- Job: keep water and knocks off a servo motor's encoder, and carry its cable outlet.
- Datum: the bracket face that it stands on, Z rearward, +Y the cable side.
- Bracket: pilot 36.1 across, 3 high, with an O-ring, 1 mm thick, in a groove of 34.6 at Z 1.45. Four M1.6 x 6 screws at (±18.2, ±10.6), heads 3.2 across, 3.5 mm of thread wanted in the bracket.
- Encoder: 33 across up to Z 30.2, its plug up to Z 32.2, then a loop of wires round Z 38.6.
- Cable cap, 19.4 wide, from Z 26.8 to 43.9: two M2 x 5 screws at X ±7.5, Z 38.6, which enter 2.4 mm. A rubber collar, 7.1 across as moulded, lines the wires' hole midway between them.
- Stay inside a 42 mm square, its corners left free for other screws; end before Z 60.
- IP65, 40 °C outside. 20,000 a year.

A can with threads in its side and a sealing bore could be moulded in plastic, but M2 threads 3 mm deep hold better in metal, and metal also sheds the encoder's heat. At this volume that means a die casting, A380.

The barrel is round, 38.9 mm at the rim, with 1° of draft outside and 1.5° inside. At the encoder's far end that still leaves 0.5 mm round it. The cable cap needs a plane to seal on, so the cable side has a raised pad. Its flat is 16.6 mm wide between rounded edges, which the cap overhangs by 1.4 mm a side.

The M2 holes must not break through, or water follows the thread. They are drilled 3.7 mm deep, and two ribs inside thicken the wall behind them.

The rim is bored to 36.2 mm for the O-ring, with a lead-in. Two ears, spot-faced to 2.5 mm, take two screws each; the spot faces also clear the heads from the barrel. The cover ends at Z 45.

The part in OpenSCAD (millimetres):

```openscad
// Encoder cover. Z is counted from the motor's mounting face: the bracket face that the cover stands on, Z 0 in the brief, lies at Z 55 here.

$fn = 96;
LARGE_FN = 144;                 // for the large radii
ARC_STEPS = 10;                 // in a rounded corner
eps = 0.01;

FRAME = 40;
RELIEF = 8.8;                   // the two corners that are cut back for the mounting screws
LEAD_IN = 0.3;
STOCK = 0.4;                    // on the turned faces of the die castings
COVER_Z = 55;
BODY_END = 100;
FLAT_W = 21;
EAR_END = 12.5;
COVER_SCREW_X = 18.2;
COVER_SCREW_Y = 10.6;
COVER_SEAT_D = 36.2;
COVER_R = 19.45;
COVER_DRAFT = 1;
COVER_EDGE_R = 1.4;
COVER_FLAT_Y = 19.9;
COVER_EAR_X = 19.85;
COVER_EAR_T = 2.7;
COVER_HOLE = 1.8;
COVER_BLEND_R = 0.5;
COVER_SPOT_D = 3.6;
COVER_SPOT_Z = COVER_Z + COVER_EAR_T - 0.2;     // spot faces that free the screws' heads from the barrel
COVER_ROOM_R = 17.85;
COVER_ROOM_DRAFT = 1.5;
COVER_END_WALL = 1.7;
COVER_SEAT_DEPTH = 3.5;
COVER_WINDOW = 6.8;
COVER_RIB_Y = 16.2;             // behind the cap's blind holes
COVER_RIB_R = 2;
COVER_RIB_Z = 91;
SMALL_THREAD = 2;
CAP_SCREW_Y = 7.5;
CAP_SCREW_L = 5;
CAP_TAP_HOLE = 1.6;
ENCODER_CAP_Z = 93.6;
ENCODER_CAP_SHOULDER = 2.6;

FLAT_ROOT_R = 1.9;              // where the raised flat meets the barrel
FLAT_EDGE_R = 2.2;
EAR_R = 1.2;
EAR_DRAFT = 3;
RIB_DRAFT = 3.5;
RIB_EDGE_R = 0.5;

// Thread and drilled depth under a cap's screws: the thread ends 0.65 past the screw's tip, the drilling 0.65 past the thread.
CAP_TIP = CAP_SCREW_L - ENCODER_CAP_SHOULDER;
CAP_THREAD_DEPTH = CAP_TIP + 0.65;
CAP_DRILL_DEPTH = CAP_TIP + 1.3;

SWING = FRAME * 0.75;           // beyond the corners
rim = COVER_Z - STOCK;
top = COVER_Z + COVER_EAR_T;


function arc(centre, r, from, to, steps = ARC_STEPS) =
    [for (i = [0:steps]) let (a = from + (to - from) * i / steps)
        centre + r * [cos(a), sin(a)]];

function at_height(points, z) = [for (p = points) [p[0], p[1], z]];

// A solid through level outlines with equal numbers of points, from the lowest up.
module skin(rings) {
    n = len(rings[0]);
    last = len(rings) - 1;
    polyhedron(
        points = [for (ring = rings) each ring],
        faces = [
            [for (i = [0:n - 1]) i],
            [for (i = [n - 1:-1:0]) last * n + i],
            for (k = [0:last - 1], i = [0:n - 1]) let (j = (i + 1) % n)
                [k * n + i, (k + 1) * n + i, (k + 1) * n + j, k * n + j]
        ],
        convexity = 6
    );
}

// The round section of the cover, with its raised flat on the cable side; its walls stand in by inset.
function barrel_outline(radius, flat_y, inset) =
    let (
        root_x = FLAT_W / 2 + FLAT_ROOT_R,
        root_y = sqrt(pow(radius + FLAT_ROOT_R, 2) - pow(root_x, 2)),
        a = atan2(root_y, root_x),
        edge_x = FLAT_W / 2 - FLAT_EDGE_R,
        edge_y = flat_y - FLAT_EDGE_R,
        steps = 120,
        round_side = arc([0, 0], radius - inset, 180 - a, 360 + a, steps)
    )
    concat(
        [for (i = [1:steps - 1]) round_side[i]],
        arc([root_x, root_y], FLAT_ROOT_R + inset, 180 + a, 180),
        arc([edge_x, edge_y], FLAT_EDGE_R - inset, 0, 90),
        arc([-edge_x, edge_y], FLAT_EDGE_R - inset, 90, 180),
        arc([-root_x, root_y], FLAT_ROOT_R + inset, 0, -a)
    );

// A bar that carries two of the cover's screws, bevelled toward a cut-back corner of the motor.
function ear_outline(half, end, inset) =
    let (edge = FRAME - RELIEF + 1.4 * (half - FRAME / 2))
    concat(
        arc([half - EAR_R, -end + EAR_R], EAR_R - inset, -90, 0),
        arc([half - EAR_R, edge - half - EAR_R * tan(22.5)], EAR_R - inset, 0, 45),
        [[edge - 14 - inset * tan(22.5), 14 - inset],
         [12 + inset, 14 - inset],
         [12 + inset, -end + inset]]
    );

module barrel() {
    grown = STOCK * tan(COVER_DRAFT);
    edge_z = BODY_END - COVER_EDGE_R;
    edge_inset = (edge_z - rim) * tan(COVER_DRAFT) + COVER_EDGE_R / cos(COVER_DRAFT);
    // inset and height, up the drafted wall and round the end's edge
    levels = concat(
        [[0, rim]],
        arc([edge_inset, edge_z], COVER_EDGE_R, 180 - COVER_DRAFT, 90)
    );
    skin([for (l = levels)
        at_height(barrel_outline(COVER_R + grown, COVER_FLAT_Y + grown, l[0]), l[1])]);
}

module ears() {
    height = top + 1 - rim;
    root = COVER_R - (COVER_EAR_T + 2) * tan(COVER_DRAFT);
    difference() {
        for (turn = [0, 180])
            rotate([0, 0, turn])
                skin([for (h = [0, height])
                    at_height(ear_outline(COVER_EAR_X, EAR_END, h * tan(EAR_DRAFT)), rim + h)]);
        rotate_extrude($fn = LARGE_FN)
            polygon(concat(
                [[0, top + 0.7], [root, top + 0.7]],
                arc([root + COVER_BLEND_R, top + COVER_BLEND_R], COVER_BLEND_R, 180, 270),
                [[SWING, top], [SWING, top + 2], [0, top + 2]]
            ));
    }
}

// The outside of the encoder cover as cast, from the die's parting at its rim.
module cover_blank() {
    barrel();
    ears();
}

// Two ribs in a casting's room, behind a cap's screws; they thicken from start to end.
module screw_ribs(y, radius, start, end) {
    height = end - start;
    for (x = [-CAP_SCREW_Y, CAP_SCREW_Y])
        translate([x, y, start])
            rotate_extrude()
                polygon(concat(
                    [[0, 0]],
                    arc([radius + RIB_EDGE_R * tan(RIB_DRAFT) - RIB_EDGE_R / cos(RIB_DRAFT), RIB_EDGE_R],
                        RIB_EDGE_R, -90, -RIB_DRAFT),
                    [[radius + height * tan(RIB_DRAFT), height], [0, height]]
                ));
}

module cover_room() {
    end = BODY_END - COVER_END_WALL;
    corner_r = 1;
    corner_x = COVER_ROOM_R - (end - corner_r - rim) * tan(COVER_ROOM_DRAFT)
        - corner_r / cos(COVER_ROOM_DRAFT);
    difference() {
        rotate_extrude($fn = LARGE_FN)
            polygon(concat(
                [[0, rim], [COVER_ROOM_R, rim]],
                arc([corner_x, end - corner_r], corner_r, COVER_ROOM_DRAFT, 90),
                [[0, end]]
            ));
        screw_ribs(COVER_RIB_Y, COVER_RIB_R, COVER_RIB_Z, end + 0.5);
    }
}

// The turned rim and the seat inside it.
module cover_seat() {
    seat = COVER_SEAT_D / 2;
    deep = COVER_Z + COVER_SEAT_DEPTH;
    rotate_extrude($fn = LARGE_FN)
        polygon([
            [0, COVER_Z - 1], [SWING, COVER_Z - 1], [SWING, COVER_Z],
            [seat + LEAD_IN, COVER_Z], [seat, COVER_Z + 0.6],
            [seat, deep], [seat - 1, deep + 1], [0, deep + 1]
        ]);
}

module cover_screw_holes() {
    for (x = [-1, 1], y = [-1, 1])
        translate([x * COVER_SCREW_X, y * COVER_SCREW_Y, COVER_SPOT_Z]) {
            cylinder(d = COVER_SPOT_D, h = BODY_END - COVER_SPOT_Z);
            translate([0, 0, -COVER_EAR_T])
                cylinder(d = COVER_HOLE, h = COVER_EAR_T + eps);
        }
}

// A hole down from the seat's face.
module hole(d, depth) {
    translate([0, 0, -depth])
        cylinder(d = d, h = depth + eps);
}

// The window and the cap's screw holes, square to the drafted flat.
module encoder_seat_holes() {
    translate([0, COVER_FLAT_Y - (ENCODER_CAP_Z - COVER_Z) * tan(COVER_DRAFT), ENCODER_CAP_Z])
        rotate([COVER_DRAFT - 90, 0, 0]) {
            hole(COVER_WINDOW, 5);
            for (x = [-CAP_SCREW_Y, CAP_SCREW_Y])
                translate([x, 0, 0]) {
                    hole(SMALL_THREAD, CAP_THREAD_DEPTH);
                    hole(CAP_TAP_HOLE, CAP_DRILL_DEPTH);
                }
        }
}

difference() {
    cover_blank();
    cover_room();
    cover_seat();
    cover_screw_holes();
    encoder_seat_holes();
}
```
